A tool storage plate needs a label that names its type and serial number for ordering spares.
- Text block: 60 by 20 mm, dark print, read from above.
- Place: the flat, bare aluminium top of the plate, between the drive's screw heads (out to 50 mm from the axis) and a ring of number flags (from 150 mm).
- The plate turns at up to 30 rpm, and may not be drilled for the label.
- Wood dust, compressed air once a week, and now and then a wipe with cleaner.
- 50 a year, each with its own serial number.

With no drilling allowed, the label is self-adhesive. White polyester film gives dark print a clear ground, and it stands wiping better than paper. At 74 by 26 mm it leaves 7 mm beside the text block and 3 mm above and below, and it fits easily in the 100 mm wide band of free surface. The corners have a 2 mm radius, because square ones are the first to lift under an air jet. The film is 0.2 mm thick. Laser cutting needs no die, which suits 50 a year.

The part in CadQuery (millimetres):

```python
"""Type label."""

import cadquery as cq

LABEL_L, LABEL_W, LABEL_T, LABEL_CORNER = 74, 26, 0.2, 2

label = (
    cq.Workplane("XY")
    .rect(LABEL_L, LABEL_W)
    .extrude(LABEL_T)
    .edges("|Z")
    .fillet(LABEL_CORNER)
)

result = label
```
